One gear design has to serve both intermediate shafts of a toy's gearbox. With two gearboxes that makes four per toy, 400,000 a year.

It turns freely on a fixed, hardened 2 mm pin, between bosses 6.0 mm apart. Take the datum 0.2 mm above the lower boss. All teeth are module 0.5, 20°, on 10.5 mm centres, and each stage reduces by 3.2.

- Driver: 10 teeth, shift +0.35. Its teeth cover −0.2 to 3.0 mm in both places.
- Driven wheel: 32 teeth, shift −0.35. It lies from 2.6 to 4.6 mm in one place and from 2.8 to 5.8 mm in the other.

The heaviest tooth load is 8.8 N, on the wider driven wheel, during starts. Speeds are about 820 and 2,600 rpm. Grease is applied once.

The gear needs 32 teeth to take the drive and 10 to pass it on. I make both as one acetal moulding, so no joint between them has to carry torque, and both sets of teeth sit in one mould half on a common axis.

The wheel is 2 mm wide. That leaves 0.6 mm to the nearer driven wheel. The small gear runs on to 5.6 mm, which gives 0.2 mm of end play at each boss and overlaps the wider driven wheel by 2.8 mm. There the load gives 8.8 / (2.8 × 0.5 × 0.25) = 25 MPa, taking 0.25 as form factor, which acetal carries.

The wheel has a shift of −0.35 and the small gear +0.35, to match their partners. The outward shift thickens the small teeth at the root.

The bore is 2.15 mm, a greased running fit along the full length, with a lead-in for the pin.

The part in CadQuery (millimetres):

```python
"""Cluster gear."""

import math
import cadquery as cq

LEAD_IN = 0.3
MODULE, PINION_TEETH, WHEEL_TEETH, SHIFT, BACKLASH = 0.5, 10, 32, 0.35, 0.08
GEAR_W = 2
PINION_W = 3.6
PIN_D = 2
RUN = 0.15


def gear_outline(teeth, shift, turn=0):
    """Involute teeth at 20 degrees, the first on +x when not turned; a pinion's tips are shortened to keep a land."""
    pitch_r, angle = MODULE * teeth / 2, math.radians(20)
    base_r, root_r = pitch_r * math.cos(angle), pitch_r + MODULE * (shift - 1.25)
    tip_r = pitch_r + MODULE * (shift + (0.9 if shift > 0 else 1))
    thickness = MODULE * (math.pi / 2 + 2 * shift * math.tan(angle)) - BACKLASH / 2

    def at(r, tooth, side):
        roll = math.acos(min(base_r / r, 1))
        half = thickness / 2 / pitch_r + math.tan(angle) - angle - math.tan(roll) + roll
        a = math.radians(turn + 360 * tooth / teeth) + side * half
        return (r * math.cos(a), r * math.sin(a))

    mid_r = (base_r + tip_r) / 2
    outline = cq.Workplane("XY").moveTo(*at(root_r, 0, -1))
    for k in range(teeth):
        outline = (
            outline.lineTo(*at(base_r, k, -1))
            .threePointArc(at(mid_r, k, -1), at(tip_r, k, -1))
            .lineTo(*at(tip_r, k, 1))
            .threePointArc(at(mid_r, k, 1), at(base_r, k, 1))
            .lineTo(*at(root_r, k, 1))
        )
        if k < teeth - 1:
            outline = outline.lineTo(*at(root_r, k + 1, -1))
    return outline.close()


wheel = gear_outline(WHEEL_TEETH, -SHIFT).extrude(GEAR_W)
pinion = gear_outline(PINION_TEETH, SHIFT, 180 / PINION_TEETH).extrude(GEAR_W + PINION_W)

# A cored hole with a lead-in at its mouth.
result = (
    wheel.union(pinion)
    .faces("<Z")
    .workplane(origin=(0, 0, 0))
    .cskHole(PIN_D + RUN, PIN_D + RUN + 2 * LEAD_IN, 90)
)
```
